Needed: 3,000 a year of a lid for a round rubber vacuum chamber on a food gripper. Depths run down from the underside of the mounting head, a 19 mm flat disc that stops the lid at 0.

- Head's pilot: 12.4 mm across, down to 3.6 mm. It carries a 1.5 mm O-ring at 1.8 mm, in a groove 10.3 mm across at its floor. Seal on it.
- Clamp plate: 18 mm boss with its top at 3.6 mm; don't touch it. Its upright ring, 25.6 to 28.8 mm across, top at 5.9 mm, has two opposite slots 5.2 mm wide, open upward, with floors at 8.2 mm.
- Rubber bead: 28 to 32 mm across, free crown at 5.0 mm. Press it to 5.4 mm and keep it from slipping outward.
- Rubber shoulder: 7.85 mm deep at 41 mm across. Press about 0.35 mm into it to keep dirt out.
- Held from outside, it must stop the plate turning against 1.2 N m.
- Loads: 260 N upward from bead and shoulder; 0.6 bar vacuum; 0.3 bar of pressure at blow-off.
- Wet, neutral detergent, 0 to 60 °C.

Water and neutral detergent don't harm PP, and the shape suits injection moulding in two halves that part at the skirt's lip.

The rubber's 260 N goes up into the head, so the roof there is 2.6 mm thick, while the hub's wall is 1.6 mm and the collar's, below the roof, about 2.2 mm. The hub stops 0.3 mm short of the plate's boss, so the lid rests only on rubber and head.

The sealing face lies 5.4 mm down. Outside it a step 1 mm deep, 33 mm across, stands 0.5 mm clear of the bead and catches it if pressure pushes it outward. The wall over that corner is the thinnest, at about 1 mm. A sloping skirt runs out to 42.1 mm and presses on the shoulder with its rounded lip.

Two dogs, 5 mm wide and 1.4 mm thick, drop into the plate's slots. At 1.2 N m each carries 1.2 / (2 × 0.0131) = 46 N, or 6.5 MPa in shear. It bears on the slot's side over about 1.2 × 1.5 mm, or 25 MPa, the highest stress here. Soft jaws hold the lid by its 28 mm collar.

The part in CadQuery (millimetres):

```python
"""Cap. Z points up, and the underside of the mounting head (depth 0) is at z = 71.7, so depth = 71.7 - z."""

import math
import cadquery as cq

EDGE, BREAK = 0.5, 0.3
SEAT = (20.5, 63.5)
MOUTH_D, RIM_UNDER, RIM_H = 28, 62, 4.7
BEAD_W = 2
BEAD_H = 1.9
BEAD_R, BEAD_TOP = MOUTH_D / 2 + BEAD_W, RIM_UNDER + RIM_H
BEAD_FOOT = BEAD_TOP - BEAD_H
CAP_TOP, COLLAR_D, COLLAR_FOOT, COLLAR_ROUND = 71.7, 28, (14.5, 68.5), 1
SKIRT_EDGE, SKIRT_LIP = (20.8, 64.5), (21.05, 63.9)
CAP_WALL, ROOF_T, DRAFT, BORE_DRAFT, LEAD_IN = 1.6, 2.6, 1, 0.6, 0.6
HUB_BORE = 12.6
HUB_L = 3.3
HUB_END = CAP_TOP - HUB_L
CAP_SQUEEZE = 0.4
BEAD_PLAY = 0.5
SKIRT_RELIEF = 0.5
SEAL_Z = BEAD_TOP - CAP_SQUEEZE
DOG_W = 5
DOG_T = 1.4
DOG_L = 2.5


def tan(angle):
    return math.tan(math.radians(angle))


def round_corners(body, *corners):
    for (r, z), radius in corners:
        body = body.edges().filter(
            lambda e: e.geomType() == "CIRCLE" and abs(e.radius() - r) < 0.01 and abs(e.Center().z - z) < 0.01
        ).fillet(radius)
    return body


hub, wall, groove, roof = HUB_BORE / 2 + CAP_WALL, COLLAR_D / 2 - CAP_WALL, BEAD_R + BEAD_PLAY, CAP_TOP - ROOF_T
collar, hub_top, wall_top = (COLLAR_D / 2, CAP_TOP), (hub + (roof - HUB_END) * tan(DRAFT), roof), (wall - (roof - SEAL_Z) * tan(DRAFT), roof)
hook = (groove, BEAD_FOOT + SKIRT_RELIEF)
groove_top = (groove - (SEAL_Z - hook[1]) * tan(DRAFT), SEAL_Z)

# Collar and skirt; under them the hub, the face that the bead seals on, and the step that it hooks behind
cap = (
    cq.Workplane("XZ")
    .polyline([SKIRT_EDGE, COLLAR_FOOT, collar, (0, CAP_TOP), (0, HUB_END), (hub, HUB_END), hub_top, wall_top, (wall, SEAL_Z), groove_top, hook, SEAT])
    .threePointArc(SKIRT_LIP, SKIRT_EDGE)
    .close()
    .revolve(360, (0, 0, 0), (0, 1, 0))
)
cap = round_corners(cap, (collar, BREAK), (COLLAR_FOOT, COLLAR_ROUND), (wall_top, COLLAR_ROUND), (hub_top, EDGE), (groove_top, EDGE), (hook, BREAK))

# Dogs
dogs = (
    cq.Workplane(cq.Plane(origin=(0, 0, SEAL_Z), xDir=(1, 0, 0), normal=(0, 0, -1)))
    .pushPoints([(0, wall + DOG_T / 2), (0, -wall - DOG_T / 2)])
    .rect(DOG_W, DOG_T)
    .extrude(DOG_L, taper=DRAFT)
    .faces("<Z")
    .edges("<X or >X")
    .chamfer(EDGE)
)
cap = cap.union(dogs)

# Seat for the fitting's pilot and O-ring
mouth = HUB_BORE / 2 + HUB_L * tan(BORE_DRAFT)
bore = cq.Solid.makeCone(HUB_BORE / 2, mouth, HUB_L, cq.Vector(0, 0, HUB_END))
lead_in = cq.Solid.makeCone(HUB_BORE / 2, mouth + LEAD_IN * tan(30), LEAD_IN, cq.Vector(0, 0, CAP_TOP - LEAD_IN))

result = cap.cut(cq.Workplane(obj=bore)).cut(cq.Workplane(obj=lead_in))
```
